Users of a 6 kg robot arm bolt their tools to its last part, which this brief covers.

- Tool side, to ISO 9409-1-40-4-M6: 50 mm outside, recess 25 H7, four M6 on 40 mm, one 6 H7 pin hole on the same circle.
- Robot side: the output of a gear unit, 44 mm across, with a 10 mm centring bore 4 mm deep, six M3 threads on 18 mm and a 4 mm dowel hole 17.5 mm from the axis.
- From the unit's face to the tool's face, at most 15 mm, since length loads the wrist.
- Peak torque 23 N m.
- A 3 mm gauge blade zeroes the axis at the rim.
- Tools are changed often, amid spatter and fume.

The fits must survive years of tool changes without rust, and a coating would upset their H7 sizes. Bare stainless steel avoids both problems. 303 is chosen because it turns and taps easily.

The flange is 13 mm thick. A 10 mm spigot centres it on the gear unit. Its six M3 screws go in through the tool's recess, which is 7 mm deep, and their heads are sunk a further 3.2 mm into the 6 mm floor. A tool's spigot then never touches a screw.

A 4 mm dowel keeps the pin hole at the right angle to the unit. If it had to carry the peak alone, it would see 23 / 0.0175 = 1.3 kN, or 105 MPa in shear.

Recess, pin holes, threads and the 3 mm zero notch are cut in one set-up, so they agree with each other.

The part in FreeCAD (millimetres):

```python
"""Tool flange."""

import math
import FreeCAD as App
import Part
from FreeCAD import Vector

FLANGE_AT = 105
CLEARANCE = {3: 3.4, 4: 4.5, 5: 5.5, 6: 6.6, 8: 9, 10: 11, 12: 13.5, 16: 18}
PLAY = 0.04  # comes off every pilot
LEAD = 0.5  # lead-in of seats and pilots
DRILL_POINT = 140
NOTCH_W = 3  # each axis is zeroed with a stepped gauge blade laid in two notches that face each other across its joint


def polar(r, angle):
    return r * math.cos(math.radians(angle)), r * math.sin(math.radians(angle))


def ring(count, pcd, start=0):
    return [polar(pcd / 2, start + 360 * k / count) for k in range(count)]


WRIST_NOSE_L = 76
TURN_OUT_L = 16
FLANGE_D, FLANGE_T, FLANGE_RECESS, FLANGE_SPIGOT = 50, FLANGE_AT - WRIST_NOSE_L - TURN_OUT_L, (25, 7), (10, 3)
TOOL_SPOTS, TOOL_PIN, FLANGE_SPOTS = ring(4, 40, 45), [(0, 20)], ring(6, 18)
FLANGE_PIN = [(0, -17.5)]  # clocks the flange on the turn unit


def lathe(profile):
    """Revolves a half section of (radius, height) about Z."""
    points = [Vector(r, 0, z) for r, z in profile]
    face = Part.Face(Part.makePolygon(points + points[:1]))
    return face.revolve(Vector(0, 0, 0), Vector(0, 0, 1), 360)


def drill(body, bit, spots, z):
    """Cuts a pattern of holes that enter a face at height z."""
    for x, y in spots:
        body = body.cut(bit.translated(Vector(x, y, z)))
    return body


def slot(start, end, width, depth, z):
    """One pass of an end mill along X, from centre to centre, in a face at height z."""
    r = width / 2
    a, b = Vector(start, r, z), Vector(start, -r, z)
    c, d = Vector(end, -r, z), Vector(end, r, z)
    edges = [Part.Arc(a, Vector(start - r, 0, z), b).toShape(),
             Part.LineSegment(b, c).toShape(),
             Part.Arc(c, Vector(end + r, 0, z), d).toShape(),
             Part.LineSegment(d, a).toShape()]
    return Part.Face(Part.Wire(edges)).extrude(Vector(0, 0, -depth))


FLANGE_OUTSIDE = [(FLANGE_D / 2 - LEAD, FLANGE_T), (FLANGE_D / 2, FLANGE_T - LEAD), (FLANGE_D / 2, 0), (FLANGE_SPIGOT[0] / 2 - PLAY / 2, 0),
                  (FLANGE_SPIGOT[0] / 2 - PLAY / 2, LEAD - FLANGE_SPIGOT[1]), (FLANGE_SPIGOT[0] / 2 - LEAD, -FLANGE_SPIGOT[1])]

flange = lathe([(0, FLANGE_T), *FLANGE_OUTSIDE, (0, -FLANGE_SPIGOT[1])])

# Recess with its lead-in
recess_r, recess_z = FLANGE_RECESS[0] / 2, FLANGE_T - FLANGE_RECESS[1]
flange = flange.cut(lathe([(0, FLANGE_T), (recess_r + LEAD, FLANGE_T), (recess_r, FLANGE_T - LEAD), (recess_r, recess_z), (0, recess_z)]))

flange = flange.cut(slot(FLANGE_D / 2 - 5, FLANGE_D / 2 + 3, NOTCH_W, 4, FLANGE_T))

# Threads are plain, at their major diameter
flange = drill(flange, Part.makeCylinder(6 / 2, FLANGE_T), TOOL_SPOTS, 0)

# A blind hole ends in the drill's point
core, deep = (6 - 0.2) / 2, 8 + 1
tool_pin = lathe([(0, 0), (6 / 2, 0), (6 / 2, -8), (core, -8), (core, -deep),
                  (0, -deep - core / math.tan(math.radians(DRILL_POINT / 2)))])
flange = drill(flange, tool_pin, TOOL_PIN, FLANGE_T)

# Counterbored screw holes in the floor of the recess
screw_r = CLEARANCE[3] / 2
screw = lathe([(0, 0), (6 / 2, 0), (6 / 2, -3.2), (screw_r, -3.2), (screw_r, -recess_z), (0, -recess_z)])
flange = drill(flange, screw, FLANGE_SPOTS, recess_z)

flange = drill(flange, Part.makeCylinder(4 / 2, FLANGE_T), FLANGE_PIN, 0)

result = flange
Part.show(result)
```
